A flat-scanning lidar has to hang level behind a robot whose tail slopes at 35° from level. The datum is the line where the slope meets the lidar's level mounting plane, at mid-width; sizes in mm.
- Slope: two M8 threads, 44 apart, 54 up the slope. A switch panel begins 80 up.
- Lidar: 76 square, 190 g, head down. Its middle is 43 behind the datum, with four M3 threads 7 deep on a 42 square.
- The lidar's socket faces up on the datum line. Its plug is 9 thick and 20 long and must go in from above with the lidar fitted.
- If the robot backs into a wall, the lidar is pushed forward with up to 450 N, 9 below its mounting plane.
- Indoor use, in plain sight.
- Needed: 12 a year.

One bend joins the two planes, so the bracket is a single strip of 5052-H32, 84 mm wide and 4.76 mm thick, laser cut and bent to an inside radius of 6 mm.

The wall push decides the thickness. At the M8 holes its lever is about 42 mm: 450 N x 42 mm = 19 N m. Across the 66 mm left beside the holes, and with no support from the slope, that gives about 76 MPa, against a yield near 190.

The leg is 78 mm long and stops short of the switch panel. The shelf is 80 mm deep, so the lidar stands 1 mm beyond its edge and is not shielded by it.

The plug needs to pass exactly where the bend lies. A slot 16 mm wide therefore runs through it, 12 mm up the leg and 6 mm into the shelf, and leaves 34 mm of bend on each side. The lidar's screws are countersunk from above.

The model, in OpenSCAD:

```openscad
// Tail bracket. A leg on the slope and a level shelf; the origin lies where their undersides meet.

$fn = 96;

PLATE_5 = 4.76;
CLEAR_3 = 3.4;
CLEAR_8 = 9;
SUNK_HEAD = 2.24;  // head of an ISO 10642 screw, in diameters
SLOPE = 35;
TAIL_W = 84;
TAIL_FROM = 98;
TAIL_TO = 176;
TAIL_SHELF = 80;
TAIL_R = 6;
TAIL_BOLTS = [[-22, 122], [22, 122]];
TAIL_SLOT = [16, 24];
TAIL_LIDAR_Y = 43;
TAIL_LIDAR_SCREWS = 42;
CORNER_R = 3;

leg = TAIL_TO - TAIL_FROM;
eps = 0.01;

function pair(distance) = [-distance / 2, distance / 2];

function arc(centre, r, from, to, steps = 16) =
    [for (i = [0:steps])
        let (a = from + (to - from) * i / steps)
        centre + r * [cos(a), sin(a)]];

// Section of bent sheet: shelf to the left, leg up the slope, t thick, with the inside radius.
module folded(t, radius) {
    centre = [-(radius + t) * tan(SLOPE / 2), radius + t];
    end = leg * [cos(SLOPE), sin(SLOPE)];
    polygon(concat(
        [[-TAIL_SHELF, 0]],
        arc(centre, radius + t, -90, SLOPE - 90),
        [end, end + t * [-sin(SLOPE), cos(SLOPE)]],
        arc(centre, radius, SLOPE - 90, -90),
        [[-TAIL_SHELF, t]]
    ));
}

// The leg's underside: x across, y up the slope.
module on_leg() {
    rotate([SLOPE, 0, 0]) children();
}

// What rounding takes off the shelf's right-hand corner.
module corner_cut() {
    translate([TAIL_W / 2 - CORNER_R, -TAIL_SHELF + CORNER_R, -eps])
        linear_extrude(PLATE_5 + 2 * eps)
            difference() {
                translate([0, -CORNER_R - eps]) square(CORNER_R + eps);
                circle(CORNER_R);
            }
}

// Screw hole down from the origin, with a 90 degree countersink.
module countersunk_hole(r, sink_r, depth) {
    translate([0, 0, -depth - eps]) cylinder(r = r, h = depth + 2 * eps);
    translate([0, 0, r - sink_r])
        cylinder(r1 = r, r2 = sink_r + eps, h = sink_r - r + eps);
}

difference() {
    rotate([90, 0, 90])
        linear_extrude(TAIL_W, center = true)
            folded(PLATE_5, TAIL_R);

    corner_cut();
    mirror([1, 0, 0]) corner_cut();

    on_leg() {
        for (p = TAIL_BOLTS)
            translate([p[0], TAIL_TO - p[1], 0])
                cylinder(d = CLEAR_8, h = 4 * PLATE_5, center = true);
        // the cable's slot runs right through the bend
        translate([0, TAIL_SLOT[1] / 4, 0])
            cube([TAIL_SLOT[0], TAIL_SLOT[1] / 2, 4 * PLATE_5], center = true);
    }
    translate([0, -TAIL_SLOT[1] / 8, 0])
        cube([TAIL_SLOT[0], TAIL_SLOT[1] / 4, 4 * PLATE_5], center = true);

    for (x = pair(TAIL_LIDAR_SCREWS), y = pair(TAIL_LIDAR_SCREWS))
        translate([x, y - TAIL_LIDAR_Y, PLATE_5])
            countersunk_hole(CLEAR_3 / 2, SUNK_HEAD * 3 / 2, PLATE_5);
}
```
